- Body of one-handed grass shears. The palm rests on top of it; it joins the blades to a squeezed lever.
- Datum: x back from the blade pivot, heights above the seat of the fixed blade, y from the centre plane.
- The blade's tang is 22 mm wide and 2 mm thick, ends at x 30, and takes two 4 mm rivets at x 24, y ±5.
- The moving blade's heel sweeps a 17 mm radius about the pivot, just above the seat's level.
- Lever: 21 mm wide, on a level pin at x 73, height 44.5. The pin is 7 mm, with a 4.8 mm end.
- A return spring's leg pushes up inside, 24 mm behind that pin, with up to 1.6 N m.
- A lock loop of 1.6 mm wire hinges at x 162, height 81.5.
- Worst load: 760 N between blades and lever, 19 mm off centre, with 250 N from the palm.
- Outdoors, wet. 100,000 a year.

The off-centre 760 N bends the neck sideways by about 14 N m, so I want a stiff section in one piece. A channel drawn from 2 mm S550MC, open downward, gives that, and its closed back is smooth in the palm. Powder coat keeps off the wet.

At the lever it is 26 mm wide outside and 22 mm inside, which leaves 0.5 mm a side before coating. The nose widens to 31 mm. With 2.5 mm inside corners, that leaves a flat floor exactly as wide as the 22 mm tang. It starts at x 17.5, just clear of the blade's heel. From there the neck rises steeply away from the blades to the grip, and the tail narrows for the lock loop.

The hinge holes are 7.3 and 5.1 mm, one for each diameter of the pin, and the loop's are 2 mm. All are pierced after drawing, so that they line up. Jammed open, I estimate 490 MPa at the neck's corner. That is 38% above the 355 MPa yield of S355, in which the neck could stay bent, so I chose S550MC, whose 550 MPa leaves 12% in hand. It stretches less in the press and springs back more. Samples must still be drawn, to see that the neck's rim doesn't split and the lever keeps its gap, and load tested.

CAD program (FreeCAD, mm):

```python
"""Handle, drawn upside down: z = 0 is the fixed blade's seat, and heights above it are negative z."""

import math

import FreeCAD as App
import Part
from FreeCAD import Vector

SHEET = 2  # S550MC, for a 250 N squeeze, under which the off-centre load twists the neck
HANDLE_WIDTH, HANDLE_DEPTH, NOSE_X = 26, 28, 17.5
NOSE_WIDTH = 31
HINGE = Vector(73, 0, -44.5)
HANDLE_BACK = [(15, -SHEET, 0), (32.5, -SHEET, 8), (53.5, -56, 88), (171, -90.5, 35), (188, -90.5, 0)]
HANDLE_SECTIONS = [(0, NOSE_WIDTH, 4.5), (12, NOSE_WIDTH, 4.5), (24, 29.5, 6), (40, 26.5, 7), (55, HANDLE_WIDTH, 6.5),
                   (70, HANDLE_WIDTH, 5.5), (85, HANDLE_WIDTH, 5.5), (100, HANDLE_WIDTH, 7), (125, HANDLE_WIDTH, 10),
                   (155, 23.5, 9), (185, 18, 6.5), (208, 11, 4.5)]  # the corners are tighter at the hinge, to clear the lever
HANDLE_RIM = [(NOSE_X, -100, 0), (NOSE_X, 2, 1), (34.5, 4, 11), (50, -20, 40), (66, -34, 20), (79, -38.5, 5), (80.5, -45, 4),
              (100, -54.5, 80), (163, -76, 60), (181.5, -87, 5), (175, -100, 0)]
LEVER_WIDTH = 21
TANG_HOLE = 4.3
TANG_RIVETS = [(24, -5), (24, 5)]
RIVET_END_D = 4.8
RIVET_D = 7
RIVET_PLAY = 0.3
LOCK = Vector(162, 0, -81.5)
LOOP_HOLE = 2
WALL = Vector(0, LEVER_WIDTH / 2, 0)
HANDLE_HOLES = [(HINGE - WALL, RIVET_END_D + RIVET_PLAY), (HINGE + WALL, RIVET_D + RIVET_PLAY), (LOCK - WALL, LOOP_HOLE), (LOCK + WALL, LOOP_HOLE)]


def rounded(rows, closed=False):
    """A line through rows of (coordinates..., corner radius)."""
    corners = [Vector(x, 0, z) for x, z, _ in rows]
    edges = []
    first = end = None
    for i, (corner, row) in enumerate(zip(corners, rows)):
        radius = row[2]
        before = (corners[i - 1] - corner).normalize()
        after = (corners[(i + 1) % len(rows)] - corner).normalize()
        half = before.getAngle(after) / 2
        start = corner + before * (radius / math.tan(half))
        if i:
            edges.append(Part.LineSegment(end, start).toShape())
        else:
            first = start
        end = start
        if radius:
            middle = corner + (before + after).normalize() * (radius / math.sin(half) - radius)
            end = corner + after * (radius / math.tan(half))
            edges.append(Part.Arc(start, middle, end).toShape())
    if closed:
        edges.append(Part.LineSegment(end, first).toShape())
    return Part.Wire(edges)


def trough(back, sections, depth, inset):
    """What a channel's outside (inset 0) or inside (inset one sheet) encloses, untrimmed; it opens to the left of its back."""
    path = rounded(back)
    across = Vector(0, 1, 0)
    profiles = []
    for distance, width, corner in sections:
        # a distance beyond the path's end stops at the end
        for edge in path.OrderedEdges:
            along = min(distance, edge.Length)
            distance -= along
            if distance == 0:
                break
        u = edge.getParameterByLength(along)
        tangent = edge.tangentAt(u)
        side, radius = width / 2 - inset, corner - inset
        profile = rounded([(-side, inset, radius), (side, inset, radius),
                           (side, inset + depth, radius), (-side, inset + depth, radius)], closed=True)
        turn = App.Rotation(across, tangent * -1, tangent.cross(across), "XZY")
        profile.Placement = App.Placement(edge.valueAt(u), turn)
        profiles.append(profile)
    return path.makePipeShell(profiles, True, False)


def channel(sheet, back, sections, depth, rim, wall_holes):
    """A pressed channel, trimmed to its rim and pierced."""
    side = Part.Face(rounded(rim, closed=True))
    side.translate(Vector(0, -NOSE_WIDTH, 0))
    body = (
        side.extrude(Vector(0, 2 * NOSE_WIDTH, 0))
        .common(trough(back, sections, depth, 0))
        .cut(trough(back, sections, depth, sheet))
    )
    for at, d in wall_holes:
        body = body.cut(Part.makeCylinder(d / 2, 6 * sheet, at - Vector(0, 3 * sheet, 0), Vector(0, 1, 0)))
    return body


handle = channel(SHEET, HANDLE_BACK, HANDLE_SECTIONS, HANDLE_DEPTH, HANDLE_RIM, HANDLE_HOLES)
for x, y in TANG_RIVETS:
    handle = handle.cut(Part.makeCylinder(TANG_HOLE / 2, 4 * SHEET, Vector(x, y, -2 * SHEET)))

result = handle
Part.show(result)
```
